The upper cover of a robot's elbow must soften a 150 N contact and let the heat of two motors out. Take y along the elbow axis, x forward, z up. A lower cover meets it at z = 0 back to front as far as x = 104, then along a slope to x = 236, z = 150; a drum cap meets it at y = 200. The upper arm swings past at y = −107; its stop dog reaches in to y = −86 and sweeps a circle 196 across round the elbow axis. A 128 mm forearm root turns at z = 150, and its cover starts at x = 266. M5 cover threads lie at (168, 0, 236), (198, 0, 236), (−78, 0, 105), (241, 97, 170) and (182, 157, 126). A 40 mm cable sleeve enters the right side near x = 226, z = 52. The hood carries a 22 mm push button on top. We need 400 a year, green, for indoor use.

Self-skinned polyurethane foam, coloured in the mould, pads and finishes this shape in one step. The wall is 14 mm, and the mould opens upward.

The right face stops at y = −103 and the front at x = 262, each 4 mm from a moving neighbour. The side opening is 202 across, 3 mm clear of the sweeping dog; the front one is 134, 3 mm clear of the turning root.

A notch, 46 mm wide, runs from the lower edge up to z = 165. The cable sleeve, already laid, passes nearly 40 mm below that edge; the notch leaves it room to lift as the elbow turns. Six slots of 70 x 4 on top let warm air rise out, and they draw with the mould.

The button stands on a 52 mm boss. A metal bush is moulded in, so its nut clamps metal and not foam. Likewise, each of the five screws holds a moulded-in steel washer at the bottom of a 12 mm well. Three of these wells, at the back, the front and the left, lie across the draw, so side pins form them and are pulled before the mould opens.

The part in FreeCAD (millimetres):

```python
"""Elbow hood."""

import math

import FreeCAD as App
import Part
from FreeCAD import Vector

ELBOW_RISE = 150
FAR = 1000  # past every piece
STOCK, DRAFT = 3, 1.5  # machining stock of the sand castings; draft of patterns and moulds

SEAM, PAD_W, PAD_HOLE = 0.5, 26, 12  # half a seam; a screw's boss, its recess
SHOULDER = 6  # DIN 923 M5x6: the shoulder seats on the metal, the head on the washer
INSERT_BORE, INSERT_D, INSERT_T = 8.4, 20, 1.5  # a steel washer, moulded into the foam under each screw
BUSH = [(30, 9), (44, 3), (30, 12)]  # moulded into the hood, so that the button's nut draws up on metal

WALL, RIGHT, LEFT = 14, -103, 168
DRUM_R, EDGE_R = 138, 24
CAP_R, CAP_SEAM, CAP_END = 133, 200, 283
CAP_NOSE = (75, 45, 85)
CHEEK, CHEEK_R = (156, 50, 104), 16
FACETS = [(Vector(262, 135, 0), Vector(0.64, 1, 0)),
          *[(Vector(262, -80, ELBOW_RISE), Vector(0.6, -1, lean)) for lean in (0, 0.2)]]
CORNERS = [(-114, 12, 0), (-106, 226, 26), (70, 274, 120), (262, 274, 30), (262, 28, 0)]
BELLY = (172, 28, 90)
SEAM_LINE = [(104, 0), (236, ELBOW_RISE)]
WINDOW = ((203, 249), (28, 165))
J3_D, J4_D = 202, 134
BUTTON = (208, 126)
BOSS_D, BOSS_TOP = 52, 284
VENT_SIZE, VENTS = (70, 4), [(-20, -20 + 22 * k) for k in range(6)]
J4_SEAT, NECK = 215, 266
POST = 50  # M5 standoffs that carry a cover

# Seats of the cover's screws, and the way they look
HOOD_FIXINGS = [
    (Vector(168, 0, 239 - STOCK), Vector(0, 0, 1)),
    (Vector(198, 0, 239 - STOCK), Vector(0, 0, 1)),
    (Vector(-81 + STOCK, 0, 105), Vector(-1, 0, 0)),
    (Vector(191 + POST, 97, 170), Vector(1, 0, 0)),
    (Vector(182, 110 - STOCK + POST, 126), Vector(0, 1, 0)),
]


def corner_circle(i):
    """The circle (u, v, radius) that rounds a corner of the hood."""
    before, corner, after = [Vector(c[0], c[1], 0) for c in CORNERS[i - 1:i + 2]]
    r = CORNERS[i][2]
    a = (before - corner).normalize()
    b = (after - corner).normalize()
    centre = corner + (a + b).normalize() * (r / math.sin(a.getAngle(b) / 2))
    return centre.x, centre.y, r


def hollow_circle():
    """The hollow rounding between the drum and the back edge; its radius is negative."""
    foot = Vector(CORNERS[0][0], CORNERS[0][1], 0)
    along = (Vector(CORNERS[1][0], CORNERS[1][1], 0) - foot).normalize()
    out = Vector(-along.y, along.x, 0)
    reach = foot.dot(out) + EDGE_R
    centre = out * reach + along * math.sqrt((DRUM_R + EDGE_R) ** 2 - reach ** 2)
    return centre.x, centre.y, -EDGE_R


def belt_outline(circles, y, inset=0):
    """Circles (u, v, radius), counterclockwise in x and z, and the tangents between them, drawn in by inset."""
    circles = [(u, v, r - inset) for u, v, r in circles]
    count = len(circles)

    def at(c, angle):
        return Vector(c[0] + c[2] * math.cos(angle), y, c[1] + c[2] * math.sin(angle))

    normals = []
    for i, a in enumerate(circles):
        b = circles[(i + 1) % count]
        way = math.atan2(b[1] - a[1], b[0] - a[0])
        lean = math.acos(round((a[2] - b[2]) / math.hypot(b[0] - a[0], b[1] - a[1]), 12))
        normals.append(way - lean)

    edges = []
    for i, c in enumerate(circles):
        start, end = normals[i - 1], normals[i]
        if c[2] > 0:
            sweep = (end - start) % (2 * math.pi)
        else:
            sweep = -((start - end) % (2 * math.pi))
        edges.append(Part.Arc(at(c, start), at(c, start + sweep / 2), at(c, end)).toShape())
        leave, arrive = at(c, end), at(circles[(i + 1) % count], end)
        if leave.distanceToPoint(arrive) > 0.001:
            edges.append(Part.LineSegment(leave, arrive).toShape())
    return Part.Face(Part.Wire(edges))


def cushion(outline, length, right_r, left_r):
    """A side outline drawn out toward -y, with rounded edges at its ends."""
    left = outline.CenterOfMass.y
    pad = outline.extrude(Vector(0, -length, 0))
    for y, r in ((left - length, right_r), (left, left_r)):
        if r > 0:
            pad = pad.makeFillet(r, [e for e in pad.Edges if abs(e.CenterOfMass.y - y) < 0.001])
    return pad


def hood_skin(inset=0):
    body = [(0, 0, DRUM_R), BELLY, corner_circle(3), corner_circle(2), corner_circle(1), hollow_circle()]
    skin = cushion(belt_outline(body, LEFT - inset, inset), LEFT - RIGHT - 2 * inset, EDGE_R - inset, EDGE_R - inset)
    cheek = belt_outline([(0, 0, CAP_R), CHEEK], CAP_SEAM - inset, inset)
    skin = skin.fuse(cushion(cheek, CAP_SEAM - inset, 0, CHEEK_R - inset)).removeSplitter()
    for at, normal in FACETS:
        out = Vector(normal).normalize()
        beyond = Part.makeBox(2 * FAR, 2 * FAR, FAR, Vector(-FAR, -FAR, 0))
        beyond.Placement = App.Placement(at - out * inset, App.Rotation(Vector(0, 0, 1), out))
        skin = skin.cut(beyond)
    # The cap runs on past the seam, where the next cover takes over
    cap = belt_outline([(0, 0, CAP_R), CAP_NOSE], CAP_END - inset, inset)
    return skin.fuse(cushion(cap, CAP_END - inset, 0, 0)).removeSplitter()


def rectangle(spot, size, z, grow=0):
    x, y = size[0] / 2 + grow, size[1] / 2 + grow
    corners = [(-x, -y), (x, -y), (x, y), (-x, y), (-x, -y)]
    return Part.makePolygon([Vector(spot[0] + u, spot[1] + v, z) for u, v in corners])


def vent_slots(z0, z1):
    grow = (z1 - z0) * math.tan(math.radians(DRAFT))
    return [Part.makeLoft([rectangle(spot, VENT_SIZE, z0), rectangle(spot, VENT_SIZE, z1, grow)], True, True)
            for spot in VENTS]


def screw_boss(place, up):
    """A post over a thread, run along the pull into the wall."""
    low, high = [], []
    for way in up:
        low.append(-PAD_W / 2 if abs(way) < 0.5 else min(way, 0) * FAR / 2)
        high.append(PAD_W / 2 if abs(way) < 0.5 else max(way, 0) * FAR / 2)
    high[2] += FAR / 2
    return Part.makeBox(*[b - a for a, b in zip(low, high)], place + Vector(*low))


def screw_well(place, up):
    """The hole in the pad over a thread, the room of its washer, and the well in which the head sinks."""
    hole = Part.makeCylinder(INSERT_BORE / 2, SHOULDER + 1, place - up, up)
    washer = Part.makeCylinder(INSERT_D / 2, INSERT_T, place + up * (SHOULDER - INSERT_T), up)
    well = Part.makeCylinder(PAD_HOLE / 2, FAR / 2 - SHOULDER, place + up * SHOULDER, up)
    return hole.multiFuse([washer, well])


# A cover without its holes
room = hood_skin(WALL)
for place, up in HOOD_FIXINGS:
    room = room.cut(screw_boss(place, up))
shell = hood_skin().cut(room)

boss = Part.makeCylinder(BOSS_D / 2, WALL, Vector(*BUTTON, BOSS_TOP - WALL))
boss = boss.makeFillet(6, [e for e in boss.Edges if abs(e.CenterOfMass.z - BOSS_TOP) < 0.001])
shell = shell.fuse(boss).removeSplitter()

# Openings
(x0, x1), (z0, z1) = WINDOW
window = Part.makeBox(x1 - x0, 2 * EDGE_R, z1 - z0, Vector(x0, RIGHT + 10 - EDGE_R, z0))
window = window.makeFillet(4, [e for e in window.Edges if e.BoundBox.YLength > EDGE_R])
openings = [
    Part.makeCylinder(J3_D / 2, WALL + 5, Vector(0, RIGHT - 1, 0), Vector(0, 1, 0)),
    Part.makeCylinder(J4_D / 2, NECK - J4_SEAT, Vector(J4_SEAT, 0, ELBOW_RISE), Vector(1, 0, 0)),
    window,
    *vent_slots(CORNERS[1][1] - WALL, BOSS_TOP),
    Part.makeCylinder(BUSH[0][0] / 2, 3 * WALL + 1, Vector(*BUTTON, BOSS_TOP - 3 * WALL)),
]
for opening in openings:
    shell = shell.cut(opening)

# The half above the seam
(x0, z0), (x1, z1) = [(x, z + SEAM) for x, z in SEAM_LINE]
corners = [(-FAR, z0), (x0, z0), (x1, z1), (FAR, z1), (FAR, FAR), (-FAR, FAR), (-FAR, z0)]
region = Part.Face(Part.makePolygon([Vector(x, CAP_SEAM - SEAM, z) for x, z in corners]))
shell = shell.common(region.extrude(Vector(0, -FAR, 0)))

# Rooms of the screws, and of the collar of the button's bush
for place, up in HOOD_FIXINGS:
    shell = shell.cut(screw_well(place, up))
collar_z = CORNERS[3][1] - WALL + BUSH[0][1]
shell = shell.cut(Part.makeCylinder(BUSH[1][0] / 2, BUSH[1][1], Vector(*BUTTON, collar_z)))

result = shell.removeSplitter()
Part.show(result)
```
